Please design the plate that closes a serving robot's base and carries its tray frame. Datum: floor midway between the wheels, x forward, mm.
- Four posts, M6, tops at z 252, (±134,±186).
- Two uprights, leaning back 7.5° (axis x 29 at z 0), inner faces y ±203: M6 14 either side of the axis at z 198 and 232; 5 mm dowels 19 either side and an 18 mm cable inlet at z 215. Each brings 220 N down and 55 N m fore and aft, or 22 N m sideways.
- On top, z 255: M4 at (±165,±202), (210,±110), (−216,±110), (±130,±120), (174,±18); board M3 (±45,±35).
- Underneath: boards M3 (±65,±7), (±65,±65); damper brackets M5 (−58±7.5,±143).
- Driver access to screws below: (±44,±88), (153,±32).
- Cables: 30 mm at (±95,0).
- Tyres reach z 158, y 168 to 213.
- Covers' inside: y ±219, x −236 to 230, corners R75.
Indoors, 3,000 yearly.

The uprights stand midway between the posts, so the plate needs a beam along each side. A flange bent down at y = ±203 is that beam, and also the face the upright bolts to.

Each flange sees 55 / 2 + 220 × 0.268 / 4 = 42 N m. At 3 mm thick and 72 mm deep, less the bolt holes, that is about 20 MPa. Sideways, 22 N m bends the sheet itself: spread over 150 mm, that is about 100 MPa. The flange's lower edge at z = 183 clears the tyre by 25 mm. Towards the ends it rises to z = 232.

The flanges run 18 mm past the posts and end in round reliefs 5 mm wide, where they no longer carry load. The material is S235, laser cut, with two bends and zinc plating. The dowel holes are reamed so that both uprights stand alike.

Pressed-in nuts and standoffs give the threads, since 3 mm is thin for tapping. The sheet's corners are rounded at 65 mm. At 68 mm, parallel to the covers, the M4 nuts at (165,±202) would sit 6.5 mm from the sheet's edge, and such nuts need about 6.9 mm, or the edge bulges and the nut holds less well. 65 mm gives 7.2 mm, and the corners still clear the covers by 6 mm. Six 10 mm holes let a driver reach the screws below.

The model, in CadQuery:

```python
"""Deck. A roof over the boards. It carries the covers and the dampers; its two flanges are beams from post to post, which carry the uprights."""

import math
import cadquery as cq

SHELL_WALL = 3
SIDES = (1, -1)  # left, right
CLEAR = {2: 2.4, 3: 3.4, 4: 4.5, 5: 5.5, 6: 6.6}  # clearance holes
CLINCH = {4: (5.4, 7.9, 2), 5: (6.4, 8.7, 2), 6: (8.7, 11, 4)}  # self-clinching nuts: hole, body, height
STANDOFF_D = 4.2
DOWEL_D = 5
DOWEL_PLAY = 0.07
DOWEL_A = 19
BASE_X, BASE_Y, BASE_R, BASE_CROWN, BASE_TAPER = 251, 234, 90, 1100, 3  # half sizes at the lower rim
BROW_X = 245  # at the deck's height the covers' front stands further back
SKIRT_Z = 25
DECK_Z = 255
LEDGE_Z = DECK_Z + SHELL_WALL
LEDGE_SCREW_INSET, LEDGE_SCREW_Y, CORNER_SCREW = 17, 110, (165, 202)
COVER_SCREWS = [(x, y) for x in (130, -130) for y in (120, -120)]
LEAN = 7.5
ARCH_X = 29
PLATE_T = 3
POSTS = [(x, y) for x in (134, -134) for y in (186, -186)]
ARM_Y = 143
TAIL_X = -58
FORK_SCREW_X = 7.5
BOX_SCREWS = [(i * 44, j * 88) for i in SIDES for j in SIDES]
SCANNER_FOOT = [(153, y) for y in (32, -32)]
EYE_FOOT = [(174, y) for y in (18, -18)]
DECK_FLANGE_X, DECK_FLANGE_Z, FOOT_BOLT_Z = (42, 152), (183, 232), (198, 232)  # each flange is deepest at its upright, and tapers to beyond the posts
DECK_RELIEF, DRIVER_HOLE = 5, 10
DECK_R = BASE_R - 3  # at the lower rim, like BASE_R; 65 at the deck's own edge, which leaves the corner nuts enough sheet
DECK_HOLES, DECK_HOLE_D = [(-95, 0), (95, 0)], 30  # cable ways
INLET_Z, INLET_D = sum(FOOT_BOLT_Z) / 2, 18  # where the cables enter each upright, well above the tyre
TUBE_B = 15
BOLT_A = 14
TUBE_NEAR_Y = 210.5
BOARD_EDGE = 5
DRIVE_BOARD = (140, 68)
MOTION_BOARD = (100, 80)
DRIVE_BOARD_Y = 36


def sin(degrees):
    return math.sin(math.radians(degrees))


def cos(degrees):
    return math.cos(math.radians(degrees))


def tan(degrees):
    return math.tan(math.radians(degrees))


def along(z):
    """Length up the arch's middle plane to height z."""
    return z / cos(LEAN)


def base_y(z):
    return BASE_Y - (z - SKIRT_Z) * tan(BASE_TAPER)


def end_x(y, z, inset=0.0, length=BASE_X):
    """x of the base's crowned end."""
    return length - BASE_CROWN + math.sqrt((BASE_CROWN - inset - BASE_Y + base_y(z)) ** 2 - y * y)


def board_holes(size):
    """One in each corner; a long board has two more at its middle."""
    return [(i * (size[0] / 2 - BOARD_EDGE), j * (size[1] / 2 - BOARD_EDGE)) for i in SIDES for j in ((1, 0, -1) if size[1] > 150 else SIDES)]


def ledge_screws(way):
    """Screw places on the ledge of the front (1) or rear (-1) shell."""
    end = end_x(LEDGE_SCREW_Y, LEDGE_Z, LEDGE_SCREW_INSET, BROW_X if way > 0 else BASE_X)
    return [(way * x, side * y) for x, y in (CORNER_SCREW, (round(end), LEDGE_SCREW_Y)) for side in SIDES]


ARCH = cq.Plane((ARCH_X, 0, 0), xDir=(cos(LEAN), 0, sin(LEAN)), normal=(-sin(LEAN), 0, cos(LEAN)))  # x fore and aft, z up the uprights


def on_arch(x, z):
    """(x, z) of a place on the arch, seen from the side."""
    p = ARCH.toWorldCoords((x, 0, along(z)))
    return p.x, p.z


def base_plan(z, inset=0.0, front=BASE_X, radius=BASE_R):
    """The base's outline at height z: straight sides, crowned ends, round corners."""
    d = inset + BASE_Y - base_y(z)
    corner_y = BASE_Y - radius
    swing = math.degrees(math.asin(corner_y / (BASE_CROWN - radius)))

    def arc(way, angle, side):
        length = front if way > 0 else BASE_X
        corner_x = length - BASE_CROWN + (BASE_CROWN - radius) * cos(swing)
        return (way * (corner_x + (radius - d) * cos(angle)), side * (corner_y + (radius - d) * sin(angle)))

    return (
        cq.Workplane("XY")
        .moveTo(*arc(1, 90, -1))
        .threePointArc(arc(1, 45, -1), arc(1, swing, -1))
        .threePointArc((front - d, 0), arc(1, swing, 1))
        .threePointArc(arc(1, 45, 1), arc(1, 90, 1))
        .lineTo(*arc(-1, 90, 1))
        .threePointArc(arc(-1, 45, 1), arc(-1, swing, 1))
        .threePointArc((d - BASE_X, 0), arc(-1, swing, -1))
        .threePointArc(arc(-1, 45, -1), arc(-1, 90, -1))
        .close()
    )


HIGH_FORK_SCREWS = [(TAIL_X + k * FORK_SCREW_X, side * ARM_Y) for side in SIDES for k in SIDES]
DRIVE_SCREWS = [(x, side * DRIVE_BOARD_Y + y) for side in SIDES for x, y in board_holes(DRIVE_BOARD)]
FLANGE_Y = TUBE_NEAR_Y - TUBE_B / 2  # the outer face of the deck's flanges
FOOT_BOLTS = [on_arch(k * BOLT_A, z) for z in FOOT_BOLT_Z for k in SIDES]
FOOT_DOWELS = [on_arch(k * DOWEL_A, INLET_Z) for k in SIDES]
INLET = on_arch(0, INLET_Z)
DECK_NUTS = [*ledge_screws(1), *ledge_screws(-1), *COVER_SCREWS, *EYE_FOOT]

t, (middle, end), (deep, shallow) = PLATE_T, DECK_FLANGE_X, DECK_FLANGE_Z
root = FLANGE_Y - 2 * t


def block(half_y, top, radius):
    """A block as long as the flanges, with its upper long edges rounded."""
    return (
        cq.Workplane("XY", origin=(0, 0, deep))
        .box(2 * end, 2 * half_y, top - deep, centered=(True, True, False))
        .edges("|X and >Z")
        .fillet(radius)
    )


# the bent sheet, and the side view that its flanges are trimmed to
side_view = (
    cq.Workplane("XZ")
    .polyline([(-end, DECK_Z), (-end, shallow), (-middle, deep), (middle, deep), (end, shallow), (end, DECK_Z)])
    .close()
    .extrude(240, both=True)
    .edges("|Y")
    .filter(lambda e: abs(e.Center().z - shallow) < 0.1)
    .fillet(6)
    .edges("|Y")
    .filter(lambda e: abs(e.Center().z - deep) < 0.1)
    .fillet(20)
)
flanges = block(FLANGE_Y, DECK_Z, 2 * t).cut(block(FLANGE_Y - t, DECK_Z - t, t)).intersect(side_view)

plate = (
    base_plan(DECK_Z, 10, BROW_X, DECK_R)
    .extrude(t)
    .cut(cq.Workplane("XY").pushPoints([(0, side * (root + 20)) for side in SIDES]).rect(2 * end, 40).extrude(t))
    # round-ended reliefs, where the flanges carry nothing any more
    .cut(
        cq.Workplane("XY")
        .rarray(2 * end + DECK_RELIEF, 2 * (root + 19), 2, 2)
        .slot2D(40 + DECK_RELIEF, DECK_RELIEF, 90)
        .extrude(t)
    )
    .translate((0, 0, DECK_Z - t))
)
deck = flanges.union(plate)

groups = ((POSTS, CLEAR[6]), (HIGH_FORK_SCREWS, CLEAR[5]), (DECK_NUTS, CLINCH[4][0]), (board_holes(MOTION_BOARD) + DRIVE_SCREWS, STANDOFF_D), (DECK_HOLES, DECK_HOLE_D),
          (BOX_SCREWS + SCANNER_FOOT, DRIVER_HOLE))
for places, d in groups:
    deck = deck.cut(cq.Workplane("XY", origin=(0, 0, DECK_Z - t)).pushPoints(places).circle(d / 2).extrude(t))

# through both flanges
for places, d in ((FOOT_BOLTS, CLINCH[6][0]), (FOOT_DOWELS, DOWEL_D + DOWEL_PLAY), ([INLET], INLET_D)):
    deck = deck.cut(cq.Workplane("XZ").pushPoints(places).circle(d / 2).extrude(240, both=True))

result = deck
```
